- Turntable between the infeed table and the bracket that carries a drill holder, on a drill grinder; one per machine, 300 a year.
- Datum: turning axis at the table's top face, z up.
- Table: 30 mm recess 3.5 deep on the axis; M12 x 35 bolt from above with a 24 mm washer, thread starting at the recess. A 5 mm stop pin stands 5 mm proud at radius 34, angle 230°. Travel is -30 to +15°.
- A flat scale on the table starts at radius 54.5. A curved index strip 6.5 mm high must sit on the disc's edge at 0°, held by two 2 x 5 mm drive rivets at ±9°, 4.55 mm up.
- Bracket on top: tapped M8 at (-12.5, 36) and (-31.5, 24), 15.5 deep; a 6 x 6 x 25 key along y, centred at (-22, 28.5), enters it by 2.5 mm.
- Load: 100 N horizontally, up to 90 mm from the axis and 97 mm up.
- Grit, dry.

The grinding push twists the disc with up to 100 N x 90 mm = 9 N m, which friction under the M12 bolt must hold. A broad flat face matters more than strength. I turn the disc from grey-iron bar, 106 mm across and 15 mm thick, then mill, drill and paint it. That diameter keeps it inside the scale.

A 29.95 mm spigot, 3 mm long, centres it in the table. An arc slot underneath, 6 mm wide and 5.5 deep, runs over the stop pin and sets both ends of travel.

The bracket's screws come from below, with heads sunk 8.5 mm so that the disc lies flat. A keyway 3.5 mm deep squares the bracket. It passes about 2 mm from the screw holes, the disc's thinnest wall.

The top edge has a 7 mm radius, which leaves 8 mm of straight edge for the index strip.

The model, in CadQuery:

```python
"""Swivel disc."""

from math import cos, degrees, radians, sin
import cadquery as cq

CLEARANCE = {3: 3.4, 4: 4.5, 5: 5.5, 6: 6.6, 8: 9, 10: 10.2, 12: 13}
COUNTERBORE = {4: 7.4, 5: 9.5, 6: 11, 8: 15, 10: 17}
PLAY, LEAD_IN = 0.05, 0.5  # the play comes off the spigot
PIN_D = 5
PIN_SLOT_W, PIN_SLOT_DEPTH = 6, 5.5  # with room for the free end of a spring pin, 5.6 at most
RIVET_D = 2
RIVET_L = 5
DISC_D, DISC_H, DISC_EDGE, DISC_SPIGOT_D, DISC_SPIGOT_H, SWIVEL_RANGE = 106, 15, 7, 30, 3, (-30, 15)
SWIVEL_PIN = (34, 230)  # radius and angle
INDEX_H = 6.5
BRACKET_SCREWS = [(-12.5, 36), (-31.5, 24)]
BRACKET_SCREW_SEAT = 8.5
BRACKET_KEY_AT = (-22, 28.5)
BRACKET_KEY_L = 25
KEY_IN_DISC = 3.5
KEYWAY_W = 6.05


def drilled(d, depth):
    """A drilled hole from z = 0 down, with the drill's point."""
    return (
        cq.Workplane("XZ")
        .polyline([(0, 0), (0, -depth - 0.3 * d), (d / 2, -depth), (d / 2, 0)])
        .close()
        .revolve(360, (0, 0), (0, 1))
    )


def slot_travel(pin, travel, play=PIN_SLOT_W - PIN_D):
    """The travel between the centres of a slot's ends: the pin's play adds the rest."""
    ease = degrees(play / 2 / pin[0])
    return travel[0] + ease, travel[1] - ease


SWIVEL_SLOT = slot_travel(SWIVEL_PIN, SWIVEL_RANGE)


def polar(radius, angle):
    """The point at that radius and angle."""
    return radius * cos(radians(angle)), radius * sin(radians(angle))


def stop_slot(pin, travel, depth=PIN_SLOT_DEPTH, width=PIN_SLOT_W):
    """The arc slot, from z = 0 up, that lets its piece turn through travel about z over a standing pin."""
    start, end = pin[1] - travel[1], pin[1] - travel[0]
    middle = (start + end) / 2
    inner, outer = pin[0] - width / 2, pin[0] + width / 2
    return (
        cq.Workplane("XY")
        .moveTo(*polar(outer, start))
        .threePointArc(polar(outer, middle), polar(outer, end))
        .tangentArcPoint(polar(inner, end), relative=False)
        .threePointArc(polar(inner, middle), polar(inner, start))
        .tangentArcPoint(polar(outer, start), relative=False)
        .close()
        .extrude(depth)
    )


INDEX_Z, INDEX_RIVETS = 1.3, (-9, 9)

disc = (
    cq.Workplane("XY")
    .circle(DISC_D / 2)
    .extrude(DISC_H)
    .faces(">Z")
    .edges()
    .fillet(DISC_EDGE)
)
spigot = (
    cq.Workplane("XY")
    .circle((DISC_SPIGOT_D - PLAY) / 2)
    .extrude(-DISC_SPIGOT_H)
    .faces("<Z")
    .edges()
    .chamfer(LEAD_IN)
)
bore = cq.Workplane("XY", origin=(0, 0, -DISC_SPIGOT_H)).circle(6.5).extrude(DISC_SPIGOT_H + DISC_H)
keyway = (
    cq.Workplane("XY", origin=(0, 0, DISC_H))
    .center(*BRACKET_KEY_AT)
    .slot2D(BRACKET_KEY_L + 0.2, KEYWAY_W, 90)
    .extrude(-KEY_IN_DISC)
)
screw_holes = cq.Workplane("XY").pushPoints(BRACKET_SCREWS).circle(CLEARANCE[8] / 2).extrude(DISC_H)
screw_seats = cq.Workplane("XY").pushPoints(BRACKET_SCREWS).circle(COUNTERBORE[8] / 2).extrude(BRACKET_SCREW_SEAT)

result = (
    disc.union(spigot)
    .cut(bore)
    .cut(stop_slot(SWIVEL_PIN, SWIVEL_SLOT))
    .cut(keyway)
    .cut(screw_holes)
    .cut(screw_seats)
)

rivet_hole = (
    drilled(RIVET_D, RIVET_L)
    .rotate((0, 0, 0), (0, 1, 0), 90)
    .translate((DISC_D / 2, 0, INDEX_Z + INDEX_H / 2))
)
for a in INDEX_RIVETS:
    result = result.cut(rivet_hole.rotate((0, 0, 0), (0, 0, 1), a))
```
